Two starter batteries ride in a generator set that is carried by lorry and lifted by crane. Each must be held down on its shelf.

- Battery: 175 mm wide, 242 mm long, 190 mm high, 15 kg, with a flat top across its middle. Its poles stand 97 mm either side of the middle, along its length.
- Two upright M8 threaded rods stand at the middle of its length, 93 mm either side of its centre line.
- Bumps of 3 g, so an upward push of about 440 N.
- Batteries from other makers differ by some millimetres in height.
- A mechanic changes the battery with one spanner.
- Damp engine bay, with some acid mist.
- Yearly need: 800.

A flat bar across the battery's width, drawn down by a nut on each rod, suits any battery height because the rods' thread takes up the difference. No fold or hook is needed.

It is laser-cut from 4.76 mm S235, 211 x 25 mm, and painted against the damp. The two 9 mm holes are 186 mm apart, with 8 mm of steel beyond each.

The worst section is the middle. With 440 N spread over the 175 mm top, the moment is 220 x (93 - 44) = 10.8 N m. The bar's section modulus is 25 x 4.76² / 6 = 94 mm³, so it sees about 115 MPa, half of what the steel yields at.

At 25 mm wide it stays more than 70 mm from either pole. The corners have a 6 mm radius, so they don't catch hands or cables.

The model, in CadQuery:

```python
"""Battery strap. Two rods draw it down on the battery, whatever that one's height."""

import cadquery as cq

PLATE = 4.76
CLEAR = {3: 3.4, 4: 4.5, 5: 5.5, 6: 6.6, 8: 9, 10: 11, 12: 13.5}
STRAP_W = 25
STRAP_BOLT = 93
BOTH = (-1, 1)

result = (
    cq.Workplane("XY")
    .box(2 * STRAP_BOLT + STRAP_W, STRAP_W, PLATE, centered=(True, True, False))
    .edges("|Z")
    .fillet(6)
    .faces(">Z")
    .workplane(origin=(0, 0, PLATE))
    .pushPoints([(s * STRAP_BOLT, 0) for s in BOTH])
    .hole(CLEAR[8])
)
```
